- Foot of a floor pedestal; it spreads the load on a concrete slab.
- Datum: centre of the underside.
- A steel tube, 48 mm outside and 43 mm inside, stands upright on the centre, its lower end at most 5 mm above the slab. The joint must be permanent.
- After that joint is made, an M16 bolt with a 24 mm hexagon head goes up the tube from below, in a socket wrench about 34 mm across.
- Sites fix the pedestal with floor adhesive, M10 anchors or both.
- Load: 22 kN down the axis, or 4.45 kN acting 27 mm off it.
- Room: 200 mm square, so that pipes can pass.
- Dry indoor air; must not rust or shed.
- 240,000 a year.

The load comes down a narrow tube, so the metal under the tube should touch the slab. A flat round seat does this. If its flat ring, about 48.5 mm outside and 36 mm inside, took all 22 kN, the concrete would see about 26 MPa; the sunk fields and rim share it.

I choose 3 mm DC01 strip, blanked, embossed and pierced: it draws and welds well. The plate is 125 mm square, so a load 27 mm off the axis falls well inside it. A raised border, diagonals and a ring, 2.5 mm high, stiffen the plate between seat and rim. Their 40 degree sides and rounded bends keep the forming shallow.

The 36 mm centre hole passes the wrench. Four 11 mm holes, 92 mm apart, take the anchors. They lie in the raised beads, so anchors may only be drawn snug. All holes are pierced after forming, which would otherwise distort them. The base is powder coated after welding.

The model, in CadQuery:

```python
"""Base."""

from math import radians, sqrt, tan
import cadquery as cq

BASE, BASE_R, BASE_T = 125, 6, 3
BORDER, BORDER_R = 110, 8
BEAD_W, BEAD_H, BEAD_SLOPE = 11, 2.5, 40
RING_D, FIELD_R, FORM_R = 71, 2.5, 2
SEAT_D = 50  # lies flat on the slab under the tube
PORT_D = 36  # the stud goes in from below, in a socket wrench
DIE, DIE_H = 165, 30  # the block that carries the relief
ANCHOR_PITCH, ANCHOR_D = 92, 11  # for M10 anchors


def lean(height, angle):
    return height * tan(radians(angle))


def field_outline(inset):
    """The field on the +x side, between the border, two diagonals and the ring, with the beads inset."""
    side = BORDER / 2 - BEAD_W + inset
    ring = RING_D / 2 - inset
    bead = BEAD_W / 2 - inset
    along = sqrt(ring**2 - bead**2)
    corner = side - bead * sqrt(2)
    x, y = (along + bead) / sqrt(2), (along - bead) / sqrt(2)
    return (
        cq.Sketch()
        .segment((side, -corner), (side, corner))
        .segment((x, y))
        .arc((ring, 0), (x, -y))
        .close()
        .assemble()
        .vertices()
        .fillet(FIELD_R + inset)
    )


def level(shape, z):
    """The edges of a shape that lie flat at one height."""
    return shape.edges().filter(lambda e: abs(e.Center().z - z) < 0.01)


def base_relief(under=False):
    """A block whose top is the base's upper or lower face: a beaded border, diagonals and a ring round the tube."""
    z, inset = (0, lean(BASE_T, BEAD_SLOPE / 2)) if under else (BASE_T, 0)
    flare = lean(BEAD_H, 90 - BEAD_SLOPE)
    border = cq.Sketch().rect(BORDER - 2 * inset, BORDER - 2 * inset).vertices().fillet(BORDER_R - inset)
    relief = (
        cq.Workplane("XY", origin=(0, 0, z))
        .placeSketch(border)
        .extrude(BEAD_H, taper=90 - BEAD_SLOPE)
    )

    # the fields are widest at the top of the beads
    field = (
        cq.Workplane("XY", origin=(0, 0, z + BEAD_H))
        .placeSketch(field_outline(inset + flare))
        .extrude(-BEAD_H, taper=90 - BEAD_SLOPE)
    )
    for angle in (0, 90, 180, 270):
        relief = relief.cut(field.rotate((0, 0, 0), (0, 0, 1), angle))
    seat_r = SEAT_D / 2 + inset
    seat = cq.Solid.makeCone(seat_r, seat_r + flare, BEAD_H, cq.Vector(0, 0, z))
    relief = relief.cut(cq.Workplane(obj=seat))

    die = cq.Workplane("XY", origin=(0, 0, z - DIE_H)).box(DIE, DIE, DIE_H, centered=(True, True, False))
    relief = relief.union(die)
    relief = level(relief, z + BEAD_H).fillet(FORM_R if under else FORM_R + BASE_T)
    return (
        level(relief, z)
        .filter(lambda e: e.Length() < DIE - 1)
        .fillet(FORM_R + BASE_T if under else FORM_R)
    )


upper, lower = base_relief(), base_relief(under=True)
result = (
    cq.Workplane("XY")
    .rect(BASE, BASE)
    .extrude(BASE_T + 2 * BEAD_H)
    .edges("|Z")
    .fillet(BASE_R)
    .intersect(upper)
    .cut(lower)
    .rarray(ANCHOR_PITCH, ANCHOR_PITCH, 2, 2)
    .circle(ANCHOR_D / 2)
    .cutThruAll()
    .pushPoints([(0, 0)])
    .circle(PORT_D / 2)
    .cutThruAll()
)
```
